Customers screw a fitting onto the male end of an air cylinder's rod. This piece locks that fitting so that it cannot work loose.

- Rod thread: M20x1.5, 30 mm long, shared with the fitting.
- It bears on the fitting's flat end face and must work either way round.
- It is tightened with an ordinary open spanner while the rod is held by its own flats.
- The rod pushes with up to 1,963 N and pulls with up to 1,511 N, reversing every stroke.
- It works in dry indoor halls, -5 to 50 °C, and is handled during maintenance.
- One goes on each cylinder, so 3,000 a year.

A hexagon suits the spanner, and hexagon bar brings it ready-made. The nut is a slice of C45 bar, 32 mm across flats, faced, drilled and tapped. That is wider than a standard thin M20 nut, so it is not a stock item.

At 10 mm thick, less a 0.75 mm countersink at each end, it keeps 8.5 mm of thread, or 5.7 turns. It leaves 20 mm of the rod's thread for the fitting.

Both ends have the same 30° bevel and flat face, so it can go on either way. The face bears on a ring from 21.5 to 31.4 mm, about 411 mm². Nickel plating protects it against rust and handling.

The model, in build123d:

```python
"""Rod nut."""

import math
from build123d import *

EDGE = 0.3  # broken edges and small lead-ins
END_D = 20
END_PITCH = 1.5
NUT_FLATS = 32
NUT_T = 10
NUT_CORNER_R = 1
NUT_CORNERS, NUT_FACE_D = NUT_FLATS / math.cos(math.radians(30)), NUT_FLATS - 2 * EDGE
NUT_BEVEL = (NUT_CORNERS - NUT_FACE_D) / 2 * math.tan(math.radians(30))


def half_section(*points):
    """The half section of a round piece, through (diameter, z) points."""
    with BuildSketch(Plane.XZ) as section:
        with BuildLine():
            Polyline([(d / 2, z) for d, z in points], close=True)
        make_face()
    return section.sketch


with BuildPart() as nut:
    with BuildSketch() as bar:
        RegularPolygon(NUT_CORNERS / 2, 6)
        fillet(bar.vertices(), NUT_CORNER_R)
    extrude(amount=NUT_T)
    revolve(half_section(
        (END_D + END_PITCH, 0), (NUT_FACE_D, 0), (NUT_CORNERS, NUT_BEVEL), (NUT_CORNERS, NUT_T - NUT_BEVEL), (NUT_FACE_D, NUT_T),
        (END_D + END_PITCH, NUT_T), (END_D, NUT_T - END_PITCH / 2), (END_D, END_PITCH / 2)), Axis.Z, mode=Mode.INTERSECT)

result = nut.part
```
